Design the post that ends a suspension arm's swing on an outdoor robot. It stands on the arm's tail and strikes a pad at full bump with 4,800 N, square to its axis.

Datum: the arm's outer face, measured outward.
- Arm: 8 mm steel plate with a reamed 14 mm through hole.
- Fixed bar: from 7 to 28 mm. The post swings through an opening in it, and the pads are centred at 17.5 mm. They are placed for a 16 mm post.
- Stop plate: from 28 to 32 mm, with a 9 mm curved slot. A shoulder screw runs in it, 8 mm across and 10 mm long in the shoulder, with 11 mm of M6 thread. Its head must sit at 32.5 mm, and the post must hold it.

Mud and water reach everything. Yearly need: 400.

The blow bends the post where it enters the arm: 4,800 N x 17.5 mm = 84 N m. On a 14 mm spigot that is 314 MPa, even without help from the collar, so the post is quenched and tempered 42CrMo4, which yields at more than twice that. It is turned from bar and zinc-plated.

The spigot fills the reamed hole, and an M12x1.25 thread behind it takes a thin nut on a washer. A 22 mm collar, 6 mm thick, seats on the arm and clears the bar by 1 mm. Two flats 19 mm apart on it hold the post while the nut is tightened.

The 16 mm shank ends at 27 mm, 1 mm short of the stop plate. An 8 mm counterbore, 4.5 mm deep, seats the screw's shoulder at 22.5 mm, which puts its head at 32.5. The M6 thread lies below that.

CAD program (CadQuery, mm):

```python
"""Stop post."""

import cadquery as cq

BAR_Y = 161
BAR_T = 21
ARM_Y, ARM_T = 146, 8
HUB_Y = ARM_Y + ARM_T
ARM_TAIL_HOLE_D = 14
NUT_THREAD = (12, 1.25)
STOP_T, STOP_PIN = 4, 8  # the pin is a shoulder screw, ISO 7379
STOP_SHOULDER = 10
STOP_GAP = BAR_Y + BAR_T - HUB_Y
STOP_HEAD_Z, STOP_POST_END, POST_D, POST_FLATS = STOP_GAP + STOP_T + 0.5, STOP_GAP - 1, 22, 19
STOP_COLLAR, STOP_POST_D = 6, 16
STOP_POST_Z0 = -18
RELIEF_D, RELIEF_Z0, RELIEF_Z1 = 10, -2 - ARM_T, 0.5 - ARM_T
FLATS_Z0 = 1
THREAD_D, THREAD_DEPTH, THREAD_PITCH, SPARE = 6, 17, 1.0, 3
EDGE = 0.5

stud_r = NUT_THREAD[0] / 2
fit_r = (ARM_TAIL_HOLE_D - 0.03) / 2
collar_r = POST_D / 2
post_r = STOP_POST_D / 2
fit_edge = 0.4 * (fit_r - stud_r)  # the shoulder is too narrow for the full chamfer

# The half section, as (radius, z), with its square outer edges chamfered
piece = (
    cq.Workplane("XZ")
    .polyline([
        (0, STOP_POST_Z0),
        (stud_r - EDGE, STOP_POST_Z0),
        (stud_r, STOP_POST_Z0 + EDGE),
        (stud_r, RELIEF_Z0),
        (RELIEF_D / 2, RELIEF_Z0),
        (RELIEF_D / 2, RELIEF_Z1),
        (fit_r - fit_edge, RELIEF_Z1),
        (fit_r, RELIEF_Z1 + fit_edge),
        (fit_r, 0),
        (collar_r - EDGE, 0),
        (collar_r, EDGE),
        (collar_r, STOP_COLLAR - EDGE),
        (collar_r - EDGE, STOP_COLLAR),
        (post_r, STOP_COLLAR),
        (post_r, STOP_POST_END - EDGE),
        (post_r - EDGE, STOP_POST_END),
        (0, STOP_POST_END),
    ])
    .close()
    .revolve(360, (0, 0), (0, 1))
)

# Two spanner flats
flats = (
    cq.Workplane("XY", origin=(0, 0, FLATS_Z0))
    .pushPoints([(POST_FLATS / 2 + 5, 0), (-POST_FLATS / 2 - 5, 0)])
    .rect(10, 40)
    .extrude(STOP_COLLAR - FLATS_Z0)
)
piece = piece.cut(flats)

# A blind thread is drilled some spare pitches deeper
top = cq.Plane(origin=(0, 0, STOP_POST_END))
piece = (
    piece
    .copyWorkplane(cq.Workplane(top))
    .pushPoints([(0, 0)])
    .hole(THREAD_D - THREAD_PITCH, THREAD_DEPTH + SPARE * THREAD_PITCH)
    .pushPoints([(0, 0)])
    .cboreHole(THREAD_D, STOP_PIN, STOP_POST_END - STOP_HEAD_Z + STOP_SHOULDER, THREAD_DEPTH)
)

result = piece
```
